This hub joins a hollow motor shaft to its load, 50 N m and 20 kg centred 100 mm ahead, at up to 1,450 rpm, and a dry PTFE lip seals on it; 400 a year. From the shaft's front face, the shaft has a 68 mm bore, M6 threads on 80 mm every 22.5 degrees except at 45, and a 5 mm dowel standing out 8 mm at 49 degrees on that circle; a 90 mm bore bearing ring, 0.02 mm proud, needs clamping. The seal, for a 100 mm land, lies 2 to 10 mm ahead, beyond it fixed parts leave 140 mm clear, and the hub's face lies 36 mm ahead. That face takes a stepped disc, 112 and 99 mm, each step 10 mm deep, on eight M6 screws in the 80 mm circle, and four M6 studs on 127 mm from 30 degrees, 5 mm proud; 55 mm must stay clear inside. The rim also offers the load three M6 threads on 127 mm at 1, 101 and 236 degrees, and a 4 mm dowel hole, 6 mm deep, on 120 mm at 193.5. All angles run clockwise as seen from the front.

The seal's land has to be hard and ground, so I take C45, turned from tube, and harden only there. A 27 degree cone leads the lip onto it and ends at 94.5 mm, wide enough to press on the bearing ring.

Four M6 screws hold the hub. At 9 kN each and a friction of 0.1 they carry 4 × 9,000 × 0.1 × 0.04 = 144 N m. Their heads are sunk under the disc, and eleven more holes let the load's screws through into the shaft. A 67.96 mm spigot centres the hub and leaves a 62 mm bore. The dowel's place off the grid allows one position only.

The rim is 137 mm across and 12 mm thick. Pockets behind it leave 7 mm for the studs, which go in from the back. Four blind holes in its back offset the missing screw place. Three more M6 threads and a dowel hole complete the rim.

The part in FreeCAD (millimetres):

```python
"""Output hub, built about z from its own front face to the rear; the shaft's front face lies at z = 36.

Angles run clockwise as seen from the front.
AT_HUB, AT_SHIELD (the seal's front) and AT_SHAFT count rearward from the motor flange's face, 14 mm ahead of the shaft's.
"""

import math
import FreeCAD as App
import Part
from FreeCAD import Vector

CLEARANCE_HOLE = {3: 3.4, 4: 4.5, 5: 5.5, 6: 6.6}
LEAD = 0.5  # lead-in of bores, pilots and holes
PILOT_PLAY = 0.04
DOWEL_PLAY = 0.1  # a dowel (m6) is tight in one piece (H7), has this play in the other, and is shut in at both ends
RELIEF_W, RELIEF_DEPTH = 2, 0.4  # run-out for the grinding wheel
DOWEL_D = 4
DOWEL_ROOM = 1
SEAL = (100, 120, 8)
SEAL_LAND, SEAL_CONE_D = 4.5, 94.5  # the hub's land and its lead-in cone, to DIN 3760
SHAFT_BORE = 68
HUB_D, HUB_RIM, HUB_BORE, HUB_EDGE, HUB_NECK = 137, 12, 62, 1.2, 115
HUB_STEPS, HUB_STEP = (112, 99), 10
HUB_PCD, HUB_BLANK, HUB_SCREW_ANGLES = 80, 45, [90 * k for k in range(4)]
HUB_HOLE_ANGLES = [22.5 * k for k in range(16) if 22.5 * k != HUB_BLANK]
HUB_OPEN_ANGLES = [a for a in HUB_HOLE_ANGLES if a not in HUB_SCREW_ANGLES]
HUB_SIZE = 6
HUB_SEAT_D = 14
HUB_SEAT_DEPTH = 10
HUB_OPEN_DEPTH = 12
HUB_SPIGOT = 9
HUB_DOWEL_D, HUB_DOWEL, HUB_DOWEL_ANGLE = 5, 16, HUB_BLANK + 4  # off the screws' grid, so the hub goes on one way only
STUD_PCD = 127
STUD_ANGLES = [30 + 90 * k for k in range(4)]
STUD_GRIP = 7
STUD_POCKET_W = 15
RIM_HOLE_ANGLES, RIM_DOWEL_PCD, RIM_DOWEL_ANGLE, RIM_DOWEL_DEPTH = [1, 101, 236], 120, 193.5, 6
BALANCE_D, RIM_BALANCE_PCD, RIM_BALANCE_ANGLES, RIM_BALANCE_DEPTH = 8, 126, [18, 43, 52, 61], 6.1
AT_HUB = -22
AT_SHIELD = 4
AT_SHAFT = 14
HUB_FLOOR, HUB_BACK, HUB_LAND = 2 * HUB_STEP, AT_SHAFT - AT_HUB, AT_SHIELD - AT_HUB - RELIEF_W
HUB_OUTSIDE = [(HUB_D, 0, HUB_EDGE), (HUB_D, HUB_RIM, LEAD), (HUB_NECK, HUB_RIM), (HUB_NECK, HUB_LAND, 1), (SEAL[0], HUB_LAND), (SEAL[0], HUB_LAND + RELIEF_W + SEAL_LAND),
               (SEAL_CONE_D, HUB_BACK), (SHAFT_BORE - PILOT_PLAY, HUB_BACK), (SHAFT_BORE - PILOT_PLAY, HUB_BACK + HUB_SPIGOT, LEAD)]
HUB_INSIDE = [(HUB_STEPS[0], 0, HUB_EDGE), (HUB_STEPS[0], HUB_STEP, LEAD), (HUB_STEPS[1], HUB_STEP, HUB_EDGE), (HUB_STEPS[1], HUB_FLOOR, LEAD),
              (HUB_BORE, HUB_FLOOR, HUB_EDGE), (HUB_BORE, HUB_BACK + HUB_SPIGOT, LEAD)]
HUB_GROOVES = [(SEAL[0] - 2 * RELIEF_DEPTH, HUB_LAND, RELIEF_W)]
FROM_FRONT = Vector(0, 0, 1)
FROM_REAR = Vector(0, 0, -1)


def polar(radius, angle):
    return radius * math.cos(math.radians(angle)), radius * math.sin(math.radians(angle))


def corners(profile, inside=False):
    """The profile as points in the XZ plane, with its chamfers cut."""
    points = [Vector(c[0] / 2, 0, c[1]) for c in profile]
    face = Vector(1 if inside else -1, 0, 0)
    ends = [points[0] + face, *points, points[-1] + face]
    out = []
    for before, point, after, corner in zip(ends, points, ends[2:], profile):
        out += [point + (other - point).normalize() * corner[2] for other in (before, after)] if len(corner) > 2 else [point]
    return out


def turned(profile, inside=False):
    """The area between the axis and a profile, revolved."""
    points = corners(profile, inside)
    start, end = Vector(0, 0, points[0].z), Vector(0, 0, points[-1].z)
    section = Part.Face(Part.makePolygon([start, *points, end, start]))
    return section.revolve(Vector(0, 0, 0), Vector(0, 0, 1), 360)


def groove(root, z, width, depth=5):
    base = Vector(0, 0, z)
    return Part.makeCylinder(root / 2 + depth, width, base).cut(Part.makeCylinder(root / 2, width, base))


def bores(d, depth, pcd, angles, z, side, lead=0):
    """Bores on a bolt circle in the face at z, each going into the piece."""
    tools = []
    for a in angles:
        place = Vector(*polar(pcd / 2, a), z)
        tools.append(Part.makeCylinder(d / 2, depth, place, side))
        if lead:
            tools.append(Part.makeCone(d / 2 + lead, d / 2, lead, place, side))
    return tools


def stud_pocket():
    """Pocket on the x axis, round at its inner end and open at the rim."""
    r = STUD_POCKET_W / 2
    inner = HUB_NECK / 2 + LEAD
    outer = inner + 2 * STUD_POCKET_W
    a, b = Vector(inner + r, -r, STUD_GRIP), Vector(inner + r, r, STUD_GRIP)
    c, d = Vector(outer, r, STUD_GRIP), Vector(outer, -r, STUD_GRIP)
    wire = Part.Wire([
        Part.Arc(a, Vector(inner, 0, STUD_GRIP), b).toShape(),
        Part.LineSegment(b, c).toShape(),
        Part.LineSegment(c, d).toShape(),
        Part.LineSegment(d, a).toShape(),
    ])
    return Part.Face(wire).extrude(Vector(0, 0, HUB_RIM - STUD_GRIP))


hub = turned(HUB_OUTSIDE).cut(turned(HUB_INSIDE, True))
for root, z, width in HUB_GROOVES:
    hub = hub.cut(groove(root, z, width))
hub = hub.removeSplitter()

hub = hub.cut(bores(HUB_SEAT_D, HUB_SEAT_DEPTH, HUB_PCD, HUB_SCREW_ANGLES, HUB_FLOOR, FROM_FRONT))
hub = hub.cut(bores(HUB_SEAT_D, HUB_OPEN_DEPTH, HUB_PCD, HUB_OPEN_ANGLES, HUB_FLOOR, FROM_FRONT))  # for the load's own screws
hub = hub.cut(bores(CLEARANCE_HOLE[HUB_SIZE], HUB_BACK - HUB_FLOOR, HUB_PCD, HUB_HOLE_ANGLES, HUB_FLOOR, FROM_FRONT))
hub = hub.cut(bores(HUB_SIZE, HUB_RIM, STUD_PCD, STUD_ANGLES + RIM_HOLE_ANGLES, 0, FROM_FRONT, 0.3))
hub = hub.cut(bores(DOWEL_D, RIM_DOWEL_DEPTH, RIM_DOWEL_PCD, [RIM_DOWEL_ANGLE], 0, FROM_FRONT, 0.3))
# pockets for the studs' heads
hub = hub.cut([stud_pocket().rotated(Vector(0, 0, 0), Vector(0, 0, 1), a) for a in STUD_ANGLES])
hub = hub.cut(bores(HUB_DOWEL_D + DOWEL_PLAY, HUB_DOWEL / 2 + DOWEL_ROOM, HUB_PCD, [HUB_DOWEL_ANGLE], HUB_BACK, FROM_REAR, 0.3))
hub = hub.cut(bores(BALANCE_D, RIM_BALANCE_DEPTH, RIM_BALANCE_PCD, RIM_BALANCE_ANGLES, HUB_RIM, FROM_REAR))

result = hub.removeSplitter()
Part.show(result)
```
